Under the front edge of a robot arm's deck stands a wall that keeps the deck 25 mm above the floor plate. Both plates are 3 mm thick. Measured from the wall's middle, each has a slot of 10.2 x 3.2 mm at 20.5 mm to either side, and the floor also has a 3.2 mm hole in the middle. Two screws, 38.5 mm behind this wall, hold the deck down on the side walls. The plates' rounded corners leave 48 mm to each side at the wall's outer face. With the arm stretched forwards and loaded, the deck presses down here with about 3 N. Pupils assemble and dismantle it with a screwdriver, and 3,000 are made a year.

Three newtons on the edge of a plate is a trifle, so this wall is mainly a spacer and a locator. Laser-cut acrylic, 3 mm thick, fits the 3.2 mm slots with a little play, provided that the sheet is extruded and gauged on receipt to 3.1 mm at most. Cast sheet can be half a millimetre over, and would not go in.

The body is 25 mm high, which sets the gap, and 71 mm wide, so it ends about 12 mm short of the rounded corners on each side. Two 10 mm tabs at the top and two at the bottom reach 3 mm into the plates and finish flush. Their corners are rounded to 0.5 mm so that they find the slots easily.

One screw is enough. It comes up through the floor into a slot in the bottom edge, where a cross pocket holds an M3 nut. The top has no screw: with the arm forwards the load pushes the deck down onto the wall, with the arm leaning back the deck's screws in the side walls hold it down, and the tabs stop it sliding.

The part in OpenSCAD (millimetres):

```openscad
// Front wall.

$fn = 96;

T = 3;
LEAD_IN = 0.5;  // radius on the corners of tabs
M3_HOLE = 3.2;
NUT_SEAT = 2.5;  // from a plate's edge to its captive nut
NUT_POCKET_W = 5.7;  // ISO 4032 M3
NUT_POCKET_H = 2.6;
SCREW_SLOT_DEPTH = 8;
WALL_H = 25;
FRONT_WALL_W = 71;
FRONT_TAB_Y = 20.5;
FRONT_TAB_L = 10;
SIDES = [-1, 1];
eps = 0.01;

module rounded_rect(w, h, r) {
    offset(r = r)
        square([w - 2 * r, h - 2 * r], center = true);
}

// A screw slot crossed by a nut pocket, running in from an edge along +y.
module nut_slot() {
    translate([-M3_HOLE / 2, -eps])
        square([M3_HOLE, SCREW_SLOT_DEPTH + eps]);
    translate([0, NUT_SEAT + NUT_POCKET_H / 2])
        rounded_rect(NUT_POCKET_W, NUT_POCKET_H, 0.2);
}

linear_extrude(height = T)
    difference() {
        union() {
            translate([0, WALL_H / 2])
                rounded_rect(FRONT_WALL_W, WALL_H, 1);
            for (s = SIDES)
                translate([s * FRONT_TAB_Y, WALL_H / 2])
                    rounded_rect(FRONT_TAB_L, WALL_H + 2 * T, LEAD_IN);
        }
        nut_slot();
    }
```
